Three motor leads come straight up out of a housing and must turn to run forward along its flat top. This part covers and guides that turn. Datum: centre of the lead hole, on the flat.

- Leads: 1.1 mm thick, side by side at 1.15 mm, turning at 3.3 mm radius; highest point 2.4 mm above the flat
- Grommet in the hole: flange 6 mm across, 0.6 mm thick, to be held down
- The hole is 5 mm wide and runs on as an open slot to 5 mm behind the datum
- M2 threads in the housing 5.8 mm to each side, about 3 mm deep
- An earth terminal starts 5.05 mm behind the datum
- The encoder cable crosses above; its soft sleeve comes down to 3.7 mm above the flat at 4.4 mm ahead of the datum
- Sealant poured in afterwards must grip the leads
- 24 V at 4.2 A peak; must not feed a flame
- 1,500 a year

What matters is the space under the block, so the design starts from a channel. It is 4.2 mm wide at the flat and 4.1 mm under its roof, for leads that span 3.4 mm, and 2.8 mm high, which clears the top of their bend. It is closed behind and open in front, and the sealant fills what the leads leave free.

Round the hole a recess 0.5 mm deep takes the 0.6 mm grommet flange, so tightening the block squeezes it by 0.1 mm.

The body is 16.4 mm wide, 8.2 mm long and 4 mm high. It ends 4.8 mm behind the datum, just short of the earth terminal, and covers nearly all of the slot. A nose 6.4 mm wide carries the roof 1.2 mm further over the leads. It is only 3.7 mm high, so that the encoder cable's soft sleeve just rests on it. At the screws the body is scooped down to ears of 1.5 mm, so short M2 screws reach the housing's thread.

Flame-retardant PBT is moulded with the parting at the seating face, and the channel comes out with the core. Walls parallel to the pull would drag on the steel, so the body's sides, the channel, the nose and the scoops at the screws all have 1 degree of draft. It takes less than 0.07 mm a side, and the top of the nose still reaches 4.5 mm ahead of the datum, under the sleeve's low point at 4.4 mm. The grommet's recess and the screw holes stay straight: at 0.5 and 1.5 mm deep they come free without draft.

The part in CadQuery (millimetres):

```python
"""Power block."""

import cadquery as cq

DRAFT = 1
ROOT_R = 0.4
M2_CLEAR = 2.4
BLOCK_SCREW_Y = 5.8
GROMMET_D = 6
GROMMET_T = 0.6
GROMMET_SQUEEZE = 0.1
BLOCK_BACK, BLOCK_FRONT, BLOCK_W, BLOCK_H, BLOCK_R = 4.8, 3.4, 16.4, 4, 1.2
BLOCK_EAR, SCALLOP_D, SCALLOP_R, NOSE_W, NOSE_H, NOSE_L = 1.5, 5, 2, 6.4, 3.7, 1.2
CHANNEL_W, CHANNEL_H, CHANNEL_BACK = 4.2, 2.8, 3.4


def block_channel():
    """The phase leads' way under the power block, and the grommet's seat."""
    seat = cq.Workplane("XY").circle((GROMMET_D + 0.2) / 2).extrude(GROMMET_T - GROMMET_SQUEEZE)
    return (
        cq.Workplane("XY", origin=(-CHANNEL_BACK, 0, 0))
        .rect(CHANNEL_BACK + BLOCK_FRONT + 2 * NOSE_L, CHANNEL_W, centered=(False, True))  # runs out past the nose
        .extrude(CHANNEL_H, taper=DRAFT)
        .edges()
        .filter(lambda e: e.Center().z > 1 and e.Center().x < BLOCK_FRONT)
        .fillet(ROOT_R)
        .union(seat)
    )


channel = block_channel()

# nose over the leads
nose = (
    cq.Workplane("XY")
    .rect(BLOCK_FRONT + NOSE_L, NOSE_W, centered=(False, True))
    .extrude(NOSE_H, taper=DRAFT)
)

scoop_y = BLOCK_SCREW_Y + SCALLOP_D / 2
scoop_profile = (
    cq.Sketch()
    .push([(0, -scoop_y), (0, scoop_y)])
    .rect(SCALLOP_D, 2 * SCALLOP_D)
    .reset()
    .vertices()
    .fillet(SCALLOP_R)
)
scoops = (
    cq.Workplane("XY", origin=(0, 0, BLOCK_EAR))
    .placeSketch(scoop_profile)
    .extrude(BLOCK_H, taper=-DRAFT)  # the scoops widen upward, out of the cavity
)

screw_holes = (
    cq.Workplane("XY")
    .pushPoints([(0, -BLOCK_SCREW_Y), (0, BLOCK_SCREW_Y)])
    .circle(M2_CLEAR / 2)
    .extrude(BLOCK_H)
)

block = (
    cq.Workplane("XY", origin=((BLOCK_FRONT - BLOCK_BACK) / 2, 0, 0))
    .rect(BLOCK_FRONT + BLOCK_BACK, BLOCK_W)
    .extrude(BLOCK_H, taper=DRAFT)
    .edges()
    .filter(lambda e: e.Center().z > 1)
    .fillet(BLOCK_R)
    .union(nose)
    .cut(channel)
    .cut(scoops)
    .cut(screw_holes)
)

result = block
```
